A palletizing robot stands on a hollow steel pedestal. This part closes the pedestal's top and carries the robot's cast base. Datum: the robot's vertical turning axis.

- Below: four steel walls, 10 mm thick, their outer faces on a 900 mm square
- Above: four flat feet, all more than 130 mm from both centre lines and more than 320 mm from the axis
- Foot holes for M24 bolts at (±270, ±335) and (±352, ±250); the heads sit 41 mm above the foot's underside, and no nuts may be needed below
- Two locating pins with 12 mm shanks at (311, ±292)
- Cables hang down through the middle from clips whose mouths lie up to 278 mm from the axis; they must touch no edge
- Load: 14 kN of weight, 24 kN m of tilting and 10 kN m of twist
- The feet must not rock
- 150 a year

The plate must give four flat seats, threads that need no nut, and a wide opening. I laser-cut it from 25 mm S235, which welds readily to the walls, as a 900 mm square.

The opening is 580 mm across. Its edge lies 290 mm from the axis, outside the clips' mouths at 278 and inside the feet at 320.

Welding pulls a plate out of flat, so the seats are milled afterwards, 1 mm deep, in the four corners from 120 mm off each centre line. That leaves 24 mm for the M24 threads, one full diameter. Tilting over a corner is the worst case. It loads mainly the two bolts there and the two opposite, 855 mm apart: 24 / 0.855 / 2 = 14 kN a bolt, which is light for M24.

The two 12 mm pin holes go right through. The upper outer edge has a 1.5 mm chamfer, so 0.5 mm of it survives where the seats are cut.

CAD program (CadQuery, mm):

```python
"""Pedestal top."""

import cadquery as cq

EDGE_BREAK = 0.5  # on cut edges that a hand meets
FOOT_BOLTS = [(sx * a, sy * b) for sx in (1, -1) for sy in (1, -1) for a, b in ((270, 335), (352, 250))]
FOOT_DOWELS = [(311, -292), (311, 292)]
FOOT_PIN_SHANK = (12, 18)
PEDESTAL_WIDE, PEDESTAL_TOP, PEDESTAL_OPENING = 900, 25, 580  # the opening reaches out past the base's clips, so that the harness hangs clear of its edge
SEAT_SUNK, SEAT_FROM = 1, 120  # the four seats of the feet are milled flat after welding

top = (
    cq.Workplane("XY")
    .box(PEDESTAL_WIDE, PEDESTAL_WIDE, PEDESTAL_TOP, centered=(True, True, False))
    .edges("|Z")
    .fillet(3)
    .faces(">Z")
    .edges()
    .chamfer(SEAT_SUNK + EDGE_BREAK)
    .faces(">Z")
    .workplane(origin=(0, 0, PEDESTAL_TOP))
    .hole(PEDESTAL_OPENING)
    .rarray(PEDESTAL_WIDE + 2 * SEAT_FROM, PEDESTAL_WIDE + 2 * SEAT_FROM, 2, 2)
    .rect(PEDESTAL_WIDE, PEDESTAL_WIDE)
    .cutBlind(-SEAT_SUNK)
)
for d, holes in ((24, FOOT_BOLTS), (FOOT_PIN_SHANK[0], FOOT_DOWELS)):
    top = top.cut(cq.Workplane("XY").pushPoints(holes).circle(d / 2).extrude(PEDESTAL_TOP))

result = top
```
